Carry a 180×76 mm circuit board inside a steel box, level, with its sockets in windows of the side wall. Datum: where wall and floor meet, at mid-board; x inwards from the wall, y along it, to the right as seen from outside the box, z up.

The board's underside is at z 74.5 and its edge at x 1. It sits on M3 press-in standoffs, 8 mm long overall, with 4.2 mm shanks: x 24, y −84, −35, 10, 56, 84; and x 72, y −84, 10, 84. M4 screws come through the wall at y ±86, z 13.5 and 51.5.

A power supply fills the floor beyond x 60, up to z 40.5. Cable bundles need tying at (88, −55) and (22, −101).

Plugs push sockets inwards with 35 N, and a connector at (63, −83) is pressed down with 50 N. The board is earthed through its fixings; the wall is painted, with bare patches where they meet it. 200 a year.

The standoffs and the wall screws lie in two planes at right angles, so a folded sheet joins them directly. I use 2 mm galvanised steel, laser cut and bent twice into a C. Zinc conducts, so the leg earths the board where it meets bare wall, and no paint is needed.

A 35 mm foot stands on the floor and fixes the height; it ends 25 mm short of the supply. The whole shelf is 68.5 mm high, which puts the board's underside at 74.5. The top reaches 90 mm from the wall, over the supply with 26 mm to spare.

The top is a cantilever. Pressing with 50 N at 59 mm from the bend, spread over about 79 mm of sheet, gives 50 × 59 / (79 × 2² / 6) = 56 MPa, well below yield.

The shelf is 206 mm long so that its end reaches the second tie. At each tie a 6 × 2.5 mm slot leaves a 4 mm bar at the edge. The leg has 5.4 mm holes for M4 clinch nuts.

The model, in CadQuery:

```python
"""Shelf. Its foot sets the sockets at the height of their windows; its leg lies on bare patches of the port wall, which earth it.
Origin: the leg's outside, the top's underside, at mid-board. Here x runs outwards, so the brief's x is -x."""

import math
import cadquery as cq

WIDTH = 200
SHEET = 1.5
FOOT_H = 8
FLOOR = FOOT_H + SHEET
CLINCH = {3: (4.2, 6.3, 1.5), 4: (5.4, 7.9, 2)}  # shank, body, height
WALL_Z = 42
WALL_SCREWS = [(i * 86, j * 19) for i in (-1, 1) for j in (-1, 1)]
BOARD_W = 76
BOARD_Z = 84
BOARD_X = WIDTH / 2 - 2.5 - BOARD_W / 2
BOARD_HOLES = [(15, y) for y in (-84, -35, 10, 56, 84)] + [(-33, y) for y in (-84, 10, 84)]
STANDOFF = 8
SHELF_W, SHELF_L, SHELF_FOOT, SHELF_R, SHELF_Z = 90, 206, 35, 3, BOARD_Z - STANDOFF
SHELF_T = 2  # also the inside radius of its bends
SHELF_H = SHELF_Z + SHELF_T - FLOOR
TIE_SLOT, TIE_BAR = (6, 2.5), 4  # a cable tie goes through a slot and round the bar at the shelf's edge
SHELF_TIES = [(TIE_BAR / 2 - SHELF_W, -55), (-22, (TIE_BAR - SHELF_L) / 2)]  # the bars for board feed and fan lead


def tie_slots():
    (feed_x, feed_y), (fan_x, fan_y) = SHELF_TIES
    inset = (TIE_BAR + TIE_SLOT[1]) / 2
    return (
        cq.Workplane("XY")
        .moveTo(feed_x + inset, feed_y)
        .slot2D(*TIE_SLOT, angle=90)
        .moveTo(fan_x, fan_y + inset)
        .slot2D(*TIE_SLOT)
        .extrude(SHELF_T)
    )


t, low, slots = SHELF_T, SHELF_T - SHELF_H, tie_slots()
shelf = (
    cq.Workplane("XZ", origin=(0, SHELF_L / 2, 0))
    .moveTo(-SHELF_W, t)
    .lineTo(-2 * t, t)
    .tangentArcPoint((0, -t), relative=False)
    .lineTo(0, low + 2 * t)
    .tangentArcPoint((-2 * t, low), relative=False)
    .lineTo(-SHELF_FOOT, low)
    .lineTo(-SHELF_FOOT, low + t)
    .lineTo(-2 * t, low + t)
    .tangentArcPoint((-t, low + 2 * t), relative=False)
    .lineTo(-t, -t)
    .tangentArcPoint((-2 * t, 0), relative=False)
    .lineTo(-SHELF_W, 0)
    .close()
    .extrude(SHELF_L)
)
shelf = shelf.edges().filter(lambda e: math.isclose(e.Length(), t, abs_tol=1e-6)).fillet(SHELF_R)

board_holes = (
    cq.Workplane("XY", origin=(BOARD_X - WIDTH / 2 + SHEET, 0, 0))
    .pushPoints(BOARD_HOLES)
    .circle(CLINCH[3][0] / 2)
    .extrude(t)
)
wall_holes = (
    cq.Workplane("YZ", origin=(0, 0, WALL_Z - SHELF_Z))
    .pushPoints(WALL_SCREWS)
    .circle(CLINCH[4][0] / 2)
    .extrude(-t)
)

result = shelf.cut(board_holes).cut(slots).cut(wall_holes)
```
